- One leg of a folding chair's crossed frames. The same piece serves the outer and inner frames, so the other frame may lie on either face.
- Datum: pivot centre. X is the pivot axis, outward; Y runs up the frame, at 43° to the floor; Z is square to both, upward.
- Pivot: 8 mm rivet, 20 mm washer. A 21 mm spacer slides in sideways between the assembled frames. Washer and spacer bear 9.5 mm from the leg's middle.
- Brace, X −14.8, Y 130: 13.9 mm sleeve with a 20 mm flange, bearing at the same depth.
- Rail: round-ended mortise along Y, 16 (X) × 30 (Z) × 24.5 deep, mouth at X −31.9, Y 280, Z −3.
- Stretcher: 21.9 mm rod at Y −178, ending at X 23.8.
- Foot pad: 15 mm level face at X 35.2, Y −308.8, Z −11.5.
- Load: 584 N up at the foot, 218 mm horizontally from the pivot.
- 10,000 a year, dry use.

The rail, pivot and foot lie on a line that leans 6.5° from Y, so a straight bar can join them. I use beech with its grain along the leg, 22 × 40 mm with R6 edges. At the pivot hole, 584 N × 218 mm / 5,000 mm³ gives 25 MPa, well below beech's 105 MPa or so.

The bar is sawn from planed stock, routed at both ends and drilled in a jig. Every cut is square to the pivot axis and not to the leaning bar.

- The tenon is 15.9 × 29.9 × 24 mm, which leaves room for glue.
- Both faces have 22 mm seats, 1.5 mm deep in the middle, at the pivot and the brace, so either face can meet the other frame. The pivot seats run out sideways to let the spacer in.
- The stretcher's socket is blind, 15 mm deep, and leaves about 6 mm of wood outside.
- The foot is cut level, about 25 mm long, with a pilot hole for the pad's screw.

The part in FreeCAD (millimetres):

```python
"""Right leg. The bar runs along Y; all that is cut in it is square to the pivot axis."""

from math import cos, radians, sin, tan
import FreeCAD as App
import Part
from FreeCAD import Vector

PIVOT_Z = 235
SLOPE, SPLAY = 43, 6.5  # of the legs: to the floor, and fore or aft
LEG_T, LEG_W, LEG_R = 22, 40, 6
LEG_TOP, LEG_FOOT, TOE = 280, -318, 10  # shoulder, end, and the bevel on the end
TENON_T, TENON_W, TENON_L, TENON_Z = 16, 30, 24, -3  # leg into rail
GLUE = 0.1
STRETCHER_D, STRETCHER_Y = 22, -178
STRETCHER_IN = 15
SEAT_D, SINK, SEAT_RUN = 22, 1.5, 15  # seats square to the rivets; the pivot's runs out sideways
GLIDE_H = 16
GLIDE_Y = -218
GLIDE_SCREW = 25
RIVET_D = 8
PLAY = 0.2
PILOT = 3
BRACE_Y, BRACE_SPACER_D = 130, 14
BOTH = (1, -1)
SIN, COS, LEAN = sin(radians(SLOPE)), cos(radians(SLOPE)), tan(radians(SPLAY))
X, Z = Vector(1, 0, 0), Vector(0, 0, 1)


def frame_y(height, z):
    """How far up a frame a height over the floor lies, at z across the leg."""
    return (height - PIVOT_Z - z * COS) / SIN


def frame_z(height, y):
    return (height - PIVOT_Z - y * SIN) / COS


def slot(start, end, radius, run):
    """Round-ended bar between two centres, extruded by the vector run."""
    along = (end - start).normalize() * radius
    across = along.cross(run).normalize() * radius
    wire = Part.Wire([
        Part.LineSegment(start + across, end + across).toShape(),
        Part.Arc(end + across, end + along, end - across).toShape(),
        Part.LineSegment(end - across, start - across).toShape(),
        Part.Arc(start - across, start - along, start + across).toShape(),
    ])
    return Part.Face(wire).extrude(run)


FOOT = [(frame_y(GLIDE_H, -LEG_W / 2), -LEG_W / 2), (LEG_FOOT, frame_z(GLIDE_H, LEG_FOOT)), (LEG_FOOT, LEG_W / 2 - TOE), (LEG_FOOT + TOE, LEG_W / 2)]
SOLE_Y = GLIDE_Y * COS + (GLIDE_H - PIVOT_Z) * SIN
SOLE_X = -SOLE_Y * LEAN
SEAT_X = LEG_T / 2 - SINK
SOCKET_X = STRETCHER_IN - LEG_T / 2 - STRETCHER_Y * LEAN
SEATS = [(0, RIVET_D + PLAY), (BRACE_Y, BRACE_SPACER_D)]  # place up the leg, and bore

# The leg is made in the frame's axes, where the bar leans by SPLAY
reach = LEG_W - LEG_FOOT
leg = Part.makeBox(LEG_T, 2 * reach, LEG_W, Vector(-LEG_T / 2, -reach, -LEG_W / 2))
long_edges = [e for e in leg.Edges if abs(e.tangentAt(e.FirstParameter).y) > 0.9]
leg = leg.makeFillet(LEG_R, long_edges).rotated(Vector(0, 0, 0), Z, SPLAY)

points = [(LEG_TOP, -LEG_W), (LEG_TOP, LEG_W), (FOOT[-1][0], LEG_W), *FOOT[::-1], (FOOT[0][0], -LEG_W)]
points.append(points[0])
outline = Part.Face(Part.makePolygon([Vector(-3 * LEG_T, y, z) for y, z in points])).extrude(X * (6 * LEG_T))

tenon_mid = Vector(-LEG_TOP * LEAN, LEG_TOP, TENON_Z)
tenon_half = Z * ((TENON_W - TENON_T) / 2)
tenon = slot(tenon_mid - tenon_half, tenon_mid + tenon_half, (TENON_T - GLUE) / 2, Vector(0, TENON_L, 0))
leg = leg.common(outline).fuse(tenon)

cuts = []
for y, bore in SEATS:
    cuts.append(Part.makeCylinder(bore / 2, 2 * LEG_T, Vector(-y * LEAN - LEG_T, y, 0), X))

for side in BOTH:  # seats on both faces, so that one leg serves either frame
    brace_seat = Part.makeCylinder(
        SEAT_D / 2, 2 * SINK, Vector(side * SEAT_X - BRACE_Y * LEAN, BRACE_Y, 0), X * side
    )
    # the pivot spacer's way in, level when the chair is open
    pivot = Vector(side * SEAT_X, 0, 0)
    way_in = Vector(0, COS, -SIN) * (side * 2 * SEAT_RUN)
    pivot_seat = slot(pivot, pivot + way_in, SEAT_D / 2, X * (side * 2 * SINK))
    cuts += [brace_seat, pivot_seat]

# Stretcher socket, from its floor out through the inner face
socket = Part.makeCylinder(STRETCHER_D / 2, 2 * STRETCHER_IN, Vector(SOCKET_X, STRETCHER_Y, 0), -X)
# Pilot for the glide's screw, straight up from the sole
up = Vector(0, SIN, COS)
sole = Vector(SOLE_X, SOLE_Y, frame_z(GLIDE_H, SOLE_Y))
pilot = Part.makeCylinder(PILOT / 2, 2 * GLIDE_SCREW, sole - up * GLIDE_SCREW, up)
cuts += [socket, pilot]

for tool in cuts:
    leg = leg.cut(tool)

result = leg.removeSplitter().rotated(Vector(0, 0, 0), Z, -SPLAY)
Part.show(result)
```
